Joins a robot's hollow mast to the lift carriage beside it; both stand on this piece. Datum: the mast's axis, with the carriage toward the front.

- Mast: 140 x 74 mm, 10 mm corners, M5 threads at 52 mm to each side and 28.5 mm before and behind.
- Carriage: 120 x 32 mm, centred 56 mm ahead, with M5 threads at 26 mm to each side and 9 mm before and behind its centre.
- A 12 mm lift screw passes through the carriage's centre, and 12 mm rods 45 mm to each side of it.
- A 40 mm fan stands on the piece inside the mast, 19 mm right and 13 mm ahead, with M3 screws on a 32 mm square. It draws air from below.
- The earth core of the lamps' cable ends on the fan's screw nearest the mast's axis, and earths the mast through this piece.
- Hoses and cables pass through a 37 x 16 mm round-ended grommet, 22 mm left and 13 mm ahead.
- The lift pushes with 350 N at most; a jammed mast resists on its own axis.
- 200 a year.

Everything that mates here lies in one plane, so a flat plate does the job: 5052 aluminium, cut by laser, drilled and tapped, and left bare. It carries the earth from the fan's screw to the mast's four, and an anodised film would insulate it.

The thickness comes from the jammed lift. Mast and carriage stand 3 mm apart, and the plate alone bridges that gap, 38.5 mm from the mast's axis. There it is 120 mm wide: 350 x 38.5 = 13.5 N m, and at 6 mm thick 6 x 13,500 / (120 x 6²) = 19 MPa. Six millimetres also gives the fan's M3 screws enough thread.

The outline is the mast's section joined to the carriage's. Holes of 13 mm for the rods and 16 mm for the screw keep it from rubbing; the carriage does the guiding. The fan draws through a 34 mm opening, and the grommet has its slot beside it.

The part in build123d (millimetres):

```python
"""Mast foot. Joins mast and carriage; the mast's axis is its origin."""

from build123d import *

MAST = (140, 74)
MAST_Y = 80
MAST_R = 10
PORTS = [(x, y) for x in (-52, 52) for y in (-28.5, 28.5)]
LIFT_Y = 24
ROD_D = 12
ROD_X = 45
CARRIAGE = (120, 32, 80)
CARRIAGE_BOLTS = [(x, y) for x in (-26, 26) for y in (-9, 9)]
MAST_FOOT_T = 6
FOG_FAN, FOG_FAN_AT = (40, 56, 32), (-19, -13)
MAST_WAY = (37, 16)
MAST_WAY_AT = (22, -13)
CLEAR = {3: 3.4, 4: 4.5, 5: 5.5, 6: 6.6}


def square(pitch, other=None):
    return [(x * pitch / 2, y * (other or pitch) / 2) for x in (-1, 1) for y in (-1, 1)]


def pair(pitch, upward=False):
    return [(0, s * pitch / 2) if upward else (s * pitch / 2, 0) for s in (-1, 1)]


def places(frames, points, z=0, flip=False):
    """Each point in each frame at a height; flipped, its z points down."""
    return [f * Pos(x, y, z) * Rot(180 * flip, 0, 0) for f in (frames if isinstance(frames, list) else [frames]) for x, y in points]


def circles(d, points, mode=Mode.SUBTRACT):
    with Locations(*[(p.position.X, p.position.Y) if isinstance(p, Location) else p for p in points]):
        Circle(d / 2, mode=mode)


def rounded(size, r, at=(0, 0)):
    with BuildSketch() as sketch:
        with Locations(at):
            RectangleRounded(*size, r)
    return sketch.sketch


def stadium(size, at=(0, 0)):
    with BuildSketch() as sketch:
        with Locations(at):
            SlotOverall(max(size), min(size), rotation=90 * (size[1] > size[0]))
    return sketch.sketch


rods = [(x, LIFT_Y - MAST_Y) for x, _ in pair(2 * ROD_X)]
with BuildPart() as foot:
    with BuildSketch():
        RectangleRounded(*MAST, MAST_R)
        add(rounded((CARRIAGE[0], CARRIAGE[1] + 20), 4, (0, LIFT_Y - MAST_Y + 10)))
        circles(ROD_D + 1, rods)
        circles(16, [(0, LIFT_Y - MAST_Y)])
        circles(CLEAR[5], PORTS + places(Pos(0, LIFT_Y - MAST_Y), CARRIAGE_BOLTS))
        circles(FOG_FAN[0] - 6, [FOG_FAN_AT])
        circles(3, places(Pos(FOG_FAN_AT), square(FOG_FAN[2])))
        add(stadium(MAST_WAY, MAST_WAY_AT), mode=Mode.SUBTRACT)
    extrude(amount=MAST_FOOT_T)

result = foot.part
```
